Joining a drone's arm to its fold pivot, this part turns on an upright 6 mm post between plates 22 mm apart and holds a tube, 16 mm outside and 14 mm inside, that begins 7 mm outboard of the post's axis. Two disc springs, 12.5 mm across, fill 1 mm under the upper plate and press down with 145 N, and the folded arm must resist 0.18 N m by friction; 10.9 mm inboard of the post are a 5.7 mm screw head under the upper plate and the corner of a battery strap on the lower one. Three motor leads with 5 mm plugs must get out of the tube, and a hand pushing 50 N at the motor, 166.5 mm out, drives the part's side against a 5 mm round stop, touching it 18.9 mm out along the arm from the post, with 440 N; 600 are made a year.

Putting the hub behind the tube's end leaves the tube undrilled at the pivot and its bore open. The piece is printed in PETG, standing on its mouth, so that the layers ring the tube. The post's bore is then drilled to 6.1 mm.

The hub is round, 19 mm across, and clears the strap by 1.4 mm at any angle. Its crown steps in to 15 mm, which leaves 0.5 mm beside the screw head.

Below, a ring of 13 to 17 mm rubs on the plate. With a friction of 0.3, 145 N × 7.5 mm × 0.3 = 0.33 N m.

A port 11 mm high in each side lets the leads out, and a rounded prow keeps them off the post. The tube is glued 13 mm deep in a 16.3 mm socket. A cone centres and stops it, and a 3 mm cross hole admits the epoxy. The flat sides, 20 mm apart, meet the fold stop.

The model, in FreeCAD:

```python
"""Root sleeve. Along x, with its origin on the pivot. It turns on the post by its hub, behind the tube's end."""

import math
import FreeCAD as App
import Part
from FreeCAD import Vector

PIVOT_R = 25  # from the frame's centre out to the upright post; TUBE_START, SLEEVE_END and GLUE_PORT_R are measured from that centre too
BAY = 22
POST_BORE = 6.1
TUBE_D = 16
TUBE_START = 32  # ahead of the post, so that the bore is free
SLEEVE_W, SLEEVE_CORNER, SLEEVE_END = 20, 3, 45
GLUE_PORT_D, GLUE_PORT_R = 3, 36.5  # epoxy goes in at one side and shows at the other
SLEEVE_PLAY, SLEEVE_SEAT_L = 0.3, 2.6  # the bond line, and the cone that centres and stops the tube
HUB_D = 19  # round about the post, and so clear of the battery strap at every angle
CROWN_D, CROWN_H = 15, 2.5  # seat of the disc springs, stepped in for the heads of the stack's screws
BRAKE_OD, BRAKE_ID, BRAKE_RELIEF = 17, 13, 0.4  # ring that rubs on the bottom plate
PORT_H, PORT_CORNER, PROW_R = 11, 2.5, 4.2  # a port in each side passes the motor leads with their 5 mm plugs; a prow keeps them off the post
LEAD_IN = 0.4


def revolved(points, axis):
    """A solid of revolution about an axis through the origin, from the corners of its half section."""
    face = Part.Face(Part.makePolygon(points + points[:1]))
    return face.revolve(Vector(0, 0, 0), axis, 360)


seat, mouth = TUBE_START - PIVOT_R, SLEEVE_END - PIVOT_R
top, floor, bore = SLEEVE_W / 2, -BAY / 2, (TUBE_D + SLEEVE_PLAY) / 2
apex = PROW_R * math.sqrt(2)

sleeve = Part.makeBox(mouth, SLEEVE_W, SLEEVE_W, Vector(0, -SLEEVE_W / 2, -SLEEVE_W / 2))
sleeve = sleeve.makeFillet(SLEEVE_CORNER, [e for e in sleeve.Edges if abs(e.CenterOfMass.x - mouth / 2) < 1e-3])
sleeve = sleeve.makeChamfer(LEAD_IN, [e for e in sleeve.Edges if abs(e.CenterOfMass.x - mouth) < 1e-3])

# the hub, with the brake ring below and the springs' seat above
hub = revolved([
    Vector(0, 0, floor + BRAKE_RELIEF),
    Vector(BRAKE_ID / 2 - BRAKE_RELIEF, 0, floor + BRAKE_RELIEF),
    Vector(BRAKE_ID / 2, 0, floor),
    Vector(BRAKE_OD / 2, 0, floor),
    Vector(HUB_D / 2, 0, -top),
    Vector(HUB_D / 2, 0, top - CROWN_H),
    Vector(CROWN_D / 2, 0, top - CROWN_H),
    Vector(CROWN_D / 2, 0, top),
    Vector(0, 0, top),
], Vector(0, 0, 1))
sleeve = sleeve.fuse(hub).removeSplitter()
post_hole = revolved([
    Vector(0, 0, floor + BRAKE_RELIEF),
    Vector(POST_BORE / 2 + LEAD_IN, 0, floor + BRAKE_RELIEF),
    Vector(POST_BORE / 2, 0, floor + BRAKE_RELIEF + LEAD_IN),
    Vector(POST_BORE / 2, 0, top - LEAD_IN),
    Vector(POST_BORE / 2 + LEAD_IN, 0, top),
    Vector(0, 0, top),
], Vector(0, 0, 1))
sleeve = sleeve.cut(post_hole)

# the tube's socket
socket = revolved([
    Vector(mouth, 0, 0),
    Vector(mouth, bore + LEAD_IN, 0),
    Vector(mouth - LEAD_IN, bore, 0),
    Vector(seat + SLEEVE_PLAY / 2, bore, 0),
    Vector(seat - SLEEVE_SEAT_L, TUBE_D / 2 - SLEEVE_SEAT_L, 0),
    Vector(seat - SLEEVE_SEAT_L, 0, 0),
], Vector(1, 0, 0))
sleeve = sleeve.cut(socket)

# the leads' ports, one on each side of the prow
z = -PORT_H / 2
sides = Part.makePolygon([
    Vector(apex / 2, -apex / 2, z),
    Vector(apex - SLEEVE_W, -SLEEVE_W, z),
    Vector(seat, -SLEEVE_W, z),
    Vector(seat, SLEEVE_W, z),
    Vector(apex - SLEEVE_W, SLEEVE_W, z),
    Vector(apex / 2, apex / 2, z),
])
prow = Part.Arc(Vector(apex / 2, apex / 2, z), Vector(PROW_R, 0, z), Vector(apex / 2, -apex / 2, z)).toShape()
room = Part.Face(Part.Wire(sides.Edges + [prow])).extrude(Vector(0, 0, PORT_H))
room = room.makeFillet(PORT_CORNER, [e for e in room.Edges
                                     if abs(e.CenterOfMass.x - seat) < 1e-3 and abs(e.CenterOfMass.y) < 1e-3])
sleeve = sleeve.cut(room)

glue_port = Part.makeCylinder(GLUE_PORT_D / 2, 2 * SLEEVE_W, Vector(GLUE_PORT_R - PIVOT_R, -SLEEVE_W, 0), Vector(0, 1, 0))
sleeve = sleeve.cut(glue_port)

result = sleeve.removeSplitter()
Part.show(result)
```
